This link curls the last segment of a robot thumb as the middle segment bends. It connects a 2.47 mm pin on the first segment with a hardened 2 mm dowel on the last, 29.9 mm apart, and turns on both. At each end it lies in a slot 2.2 mm wide. Take the first pin as datum and the line between the pins as x. The middle joint's pin, 2.47 mm in diameter, crosses the link's plane. With the thumb fully open its centre comes to x 7.9 and only 1.8 mm off the line; as the thumb bends it moves away. A 78 N lean on the thumb pad pushes the link endways with about 200 N. Greased, indoors, 1,000 a year.

A straight bar would hit the joint pin: at 1.8 mm off the line, the pin's 1.24 mm radius leaves 0.56 mm for half a bar. So the bar has a knee 7.8 mm from the first eye, set 1.1 mm away from the pin. With a bar 2.6 mm wide that leaves about 0.3 mm clear.

The knee puts the push off centre. At 200 N the bending is 200 x 1.1 / 2.25 = 98 MPa, plus 38 MPa of direct stress, which is little for spring-hard 301. The link is 2 mm thick and fills the slots with 0.2 mm of play.

The eyes are 4.4 mm across, with fillets where they run into the narrower bar. A laser cuts the profile, and the holes are reamed to 2.5 and 2.03 mm.

CAD program (build123d, mm):

```python
"""Thumb end link."""

import cmath
import math
from build123d import *

def polar(radius, angle):
    """A point in the plane of a linkage, as a complex number."""
    return cmath.rect(radius, math.radians(angle))


LINK_T = 2
EYE_R = 2.2
LINK_W = 2.6
THUMB_L, THUMB_MIDDLE_L = 56, 23
MIDDLE_POSE = -25.5
END_POSE = -25
CHEEK_ANCHOR = complex(50.8, -6.2)
END_ARM = polar(7.2, 108)
PIN_D = 2.5
DOWEL_RUN = 2.03


def xy(point):
    return point.real, point.imag


END_LINK = THUMB_L + (THUMB_MIDDLE_L + END_ARM * polar(1, END_POSE)) * polar(1, MIDDLE_POSE) - CHEEK_ANCHOR


def belt(*wheels):
    """The face inside a belt round circles (centre, radius), given anticlockwise."""
    spans = []
    for (a, ra), (b, rb) in zip(wheels, wheels[1:] + wheels[:1]):
        out = (b - a) / abs(b - a) * cmath.exp(-1j * math.acos((ra - rb) / abs(b - a)))
        spans.append((a + ra * out, b + rb * out))
    with BuildSketch() as sketch:
        with BuildLine():
            for (start, end), (onward, _) in zip(spans, spans[1:] + spans[:1]):
                Line(xy(start), xy(end))
                TangentArc(xy(end), xy(onward), tangent=xy(end - start))
        make_face()
    return sketch.sketch


def discs(d, *centres):
    with BuildSketch() as sketch:
        with Locations([c if isinstance(c, tuple) else xy(c) for c in centres]):
            Circle(d / 2)
    return sketch.sketch


length = abs(END_LINK)
thickness = LINK_T
holes = (PIN_D, DOWEL_RUN)
knee = complex(7.8, -1.1)

way = [0j, knee, complex(length)] if knee else [0j, complex(length)]
with BuildPart() as bar:
    with BuildSketch() as shape:
        for a, b in zip(way, way[1:]):
            add(belt((a, LINK_W / 2), (b, LINK_W / 2)))
        add(discs(2 * EYE_R, way[0], way[-1]))
        fillet([v for v in shape.vertices() if 0 < v.X < length and abs(v.Y) > 0.5 and min(v.X, length - v.X) < EYE_R], 1.5)
    extrude(amount=thickness)
    for x, d in zip((0, length), holes):
        with Locations((x, 0)):
            Hole(d / 2)

result = bar.part
```
